Left half of a toy's gearbox, 200,000 a year. Datum: the seam plane; (x rearward, height), distances leftward.

- In the seam: upright 2 mm shafts at x = 0 and 11.5, and one leaning 22° forward in line with (−10.3, 60.6), ending 6.6 mm above it.
- At that point a 2 mm shaft crosses the seam squarely, with up to 20 N sideways. Its gear ends at 8.1 mm.
- Motor: x = 23, 15 mm long in x, 20 mm wide, height 44.7 to 69.7, shaft down.
- The gear at x = 0 tops out at height 46.6 and must stay down.
- Shell spigots, 4.6 mm, end 10 mm out at (−9.3, 30.5), (26, 29.4), (10, 74.6). The right half has 2.6 mm holes there.
- Below, round x = 0: a 6.7 mm spring and a sliding plate, top at 26.5, with a key at x 3.8 to 6.6, 1.5 mm wide, up to 35.2.
- A speaker's back at (6.2, 42), 22 mm out, needs holding.
- The battery box starts at x = 32.6.
- The front legs' shaft, 4 mm square, crosses the seam at (−16, 43) and swings. Its hub, 10 mm across, starts 12.8 mm out. The box must clear both.

Most shafts lie in the seam, so a split box lets the train be laid in and closed. It is moulded in ABS with 1.5 mm walls and slight draft. The motor's half width of 10 mm sets the depth: 12.5 mm outside.

Steel shafts run greased in 2.15 mm seats, half in each side. The crossing shaft runs in a boss from 8.3 mm outward, 0.2 mm clear of its gear. On about 4 mm of length, 20 N is 2.5 MPa, low enough to do without a bush.

Two cradle ribs hold the motor by its flats. A shelf 0.3 mm above the upright gear keeps it down. Under the floor, a 7.4 mm well takes the spring, and a slot guides the key.

Three posts have 1.8 mm pilots for 2.3 mm screws and, on their outer ends, 4.75 mm wells for the shell's spigots. A boss on the outside ends 0.05 mm short of the speaker and keeps it in its seat.

The model, in CadQuery:

```python
"""Left gearbox."""

import math
import cadquery as cq

RIB = 1.2
DRAFT, SLIGHT = 1, 0.6  # draft of walls; of ribs, pins and bores
GLOBE_CENTRE = (-50.6, 160.3)
GLOBE_LEAN = 22
MODULE = 0.5
PINION = 10
WHEEL_TEETH = 36
RUN_D = 2.15
GEAR_W = 2.5
PINION_W = 4.5
IDLER_X = MODULE * (PINION + WHEEL_TEETH) / 2
MOTOR_X, MOTOR_FACE = 2 * IDLER_X, 44.7
MOTOR_D = 20
MOTOR_FLATS = 15
MOTOR_L = 25
UPRIGHT_GEAR_H = 39.6
BOX_FLOOR, BOX_TOP, BOX_BACK, BOX_W, BOX_WALL = 32.5, 71.5, 32.2, 12.5, 1.5
BOX_EARS = [(-9.3, 30.5), (26, 29.4), (10, 74.6)]
CRANK_BELOW_GLOBE = 107.5
GLOBE_PINION_AT = 6.6
TURRET_TOP = 25
SPRING_WELL = 7.4
DRAG_RIM = 0.3
DRAG_KEY = (3.8, 6.6)
DRAG_KEY_W = 1.5
DRAG_KEY_TOP = 35.2
DRAG_TOP = TURRET_TOP + DRAG_RIM + RIB
GLOBE_CROWN_END = 8.1
SPEAKER = (6.2, 42)
SPEAKER_Z = 22


def polar(at, r, degrees):
    return at[0] + r * math.cos(math.radians(degrees)), at[1] + r * math.sin(math.radians(degrees))


GLOBE_UP = 90 + GLOBE_LEAN
CRANK = polar(GLOBE_CENTRE, -CRANK_BELOW_GLOBE, GLOBE_UP)
LYING = cq.Location((0, 0, 0), (1, 0, 0), 90)  # from a piece drawn lying to the product; its z points to the left
STANDING = LYING.inverse
GLOBE = cq.Location((GLOBE_CENTRE[0], 0, GLOBE_CENTRE[1]), (0, 1, 0), -GLOBE_LEAN)


def cone(d, z0, z1, draft=DRAFT, at=(0, 0)):
    """A pin or hole along z, d across at z0, that widens by its draft toward z1."""
    height = abs(z1 - z0)
    base = cq.Vector(at[0], at[1], z0)
    along = cq.Vector(0, 0, 1 if z1 > z0 else -1)
    if not draft:
        return cq.Solid.makeCylinder(d / 2, height, base, along)
    return cq.Solid.makeCone(d / 2, d / 2 + height * math.tan(math.radians(draft)), height, base, along)


def block(x, y, z0, z1, draft=DRAFT):
    """A rib or pocket along z over the spans x and y at z0, that widens by its draft toward z1."""
    grow = abs(z1 - z0) * math.tan(math.radians(draft))

    def rim(z, g):
        corners = [(x[0] - g, y[0] - g, z), (x[1] + g, y[0] - g, z), (x[1] + g, y[1] + g, z), (x[0] - g, y[1] + g, z)]
        return cq.Wire.makePolygon([cq.Vector(*p) for p in corners], close=True)

    return cq.Solid.makeLoft([rim(z0, 0), rim(z1, grow)], True)


BOX_ROOF = GLOBE_PINION_AT + PINION_W + 0.6 + BOX_WALL
BOX_OUTLINE = [
    (-11.5, BOX_FLOOR),
    (BOX_BACK, BOX_FLOOR),
    (BOX_BACK, BOX_TOP),
    (-2, BOX_TOP),
    polar(polar(CRANK, BOX_ROOF, GLOBE_UP), 7, GLOBE_LEAN),
    polar(polar(CRANK, BOX_ROOF, GLOBE_UP), -8, GLOBE_LEAN),
    (-23.2, 54),
    (-16.5, 47.6),
    (-11.5, 47.6),
]


def mitred(corners, inset):
    """A counter-clockwise polygon, moved in."""
    corners = [cq.Vector(*p) for p in corners]
    normals = [cq.Vector(0, 0, 1).cross(b - a).normalized() for a, b in zip(corners, corners[1:] + corners[:1])]
    moved = [p + (m + n) * (inset / (1 + m.dot(n))) for p, m, n in zip(corners, normals[-1:] + normals, normals)]
    return cq.Wire.makePolygon(moved, close=True)


def box_body(inset):
    rims = [
        mitred(BOX_OUTLINE, inset + z * math.tan(math.radians(SLIGHT))).moved(cq.Location((0, 0, z)))
        for z in (0, BOX_W - inset)
    ]
    return cq.Solid.makeLoft(rims, True)


def box_seats():
    """Half seats in the seam, for shafts, turret spring, motor and the drag plate's key. The upright shaft runs in floor and roof."""
    top = MOTOR_FACE + MOTOR_L
    standing = [
        cone(RUN_D, BOX_FLOOR - 1, BOX_TOP + 1, 0),
        cone(SPRING_WELL, DRAG_TOP - 1, BOX_FLOOR, 0),
        cone(RUN_D, BOX_FLOOR - 1, MOTOR_FACE + 1, 0, at=(IDLER_X, 0)),
        cone(6.15, MOTOR_FACE - 3, MOTOR_FACE + 1, 0, at=(MOTOR_X, 0)),
        cone(10.2, top - 1, top + 3, 0, at=(MOTOR_X, 0)),
        cone(RUN_D, 9 - CRANK_BELOW_GLOBE, 20 - CRANK_BELOW_GLOBE, 0).moved(GLOBE),
    ]
    return [seat.moved(STANDING) for seat in standing] + [
        block((MOTOR_X - 2, MOTOR_X + 2), (top - 1, top + 3), 8.8, -1),
        block((DRAG_KEY[0] - 0.4, DRAG_KEY[1] + 0.3), (DRAG_TOP - 1, DRAG_KEY_TOP), DRAG_KEY_W / 2 + 0.15, -1),
    ]


def box_wells(floor):
    return [cone(4.75, floor, BOX_W, SLIGHT, at=ear) for ear in BOX_EARS]


def box_half(floor):
    inner, flats = BOX_W - BOX_WALL, MOTOR_FLATS / 2 + 0.03
    half = (
        cq.Workplane(obj=box_body(0))
        .union(cone(SPRING_WELL + 2 * BOX_WALL, DRAG_TOP, BOX_FLOOR + 0.5, 0).moved(STANDING))
        .union(cone(5.4, BOX_ROOF - 0.5 - CRANK_BELOW_GLOBE, BOX_ROOF + 4 - CRANK_BELOW_GLOBE, 0).moved(STANDING * GLOBE))
        .intersect(cq.Workplane("XY").box(200, 200, 50, centered=(True, True, False)))
    )
    for ear in BOX_EARS:
        half = half.union(cone(7.2, BOX_W, 0, SLIGHT, at=ear))
    half = half.cut(box_body(BOX_WALL))
    half = half.union(block((IDLER_X - 3.5, BOX_BACK - 1), (MOTOR_FACE - 1.5, MOTOR_FACE - 0.05), 0, inner + 0.2, SLIGHT))
    for h in (MOTOR_FACE + 5, MOTOR_FACE + 19):  # cradle
        can = cq.Workplane(obj=cone(MOTOR_D + 0.2, h - 1, h + 3, 0, at=(MOTOR_X, 0)).moved(STANDING)).intersect(
            cq.Workplane(obj=block((MOTOR_X - flats, MOTOR_X + flats), (h - 2, h + 4), inner, -1, SLIGHT))
        )
        rib = block((MOTOR_X - flats - 1.6, BOX_BACK - 1), (h, h + RIB), 0, inner + 0.2, SLIGHT)
        half = half.union(cq.Workplane(obj=rib).cut(can))
    for tool in box_seats() + box_wells(floor):
        half = half.cut(tool)
    return half


shelf = UPRIGHT_GEAR_H + GEAR_W + PINION_W + 0.3
half = (
    box_half(8)
    .union(block((-3, 3), (shelf, shelf + 1.5), -1.2, BOX_W - 1, SLIGHT))  # keeps the upright gear down, and is clear of its shaft
    .cut(cone(RUN_D + 0.5, shelf - 1, shelf + 3, 0).moved(STANDING))
    .cut(block((-RUN_D / 2 - 0.25, RUN_D / 2 + 0.25), (shelf - 1, shelf + 3), 0, -2, 0))
    .union(cone(5.4, GLOBE_CROWN_END + 0.2, BOX_W - 1, at=CRANK))
    .cut(cone(RUN_D, BOX_W, GLOBE_CROWN_END, SLIGHT, at=CRANK))
    .union(cone(6, SPEAKER_Z - 0.05, BOX_W, at=SPEAKER))  # keeps the speaker in its seat
    .cut(cone(3.6, BOX_W, SPEAKER_Z, DRAFT, at=SPEAKER))
)
for ear in BOX_EARS:
    half = half.cut(cone(1.8, 0, 8, SLIGHT, at=ear))

result = half
```
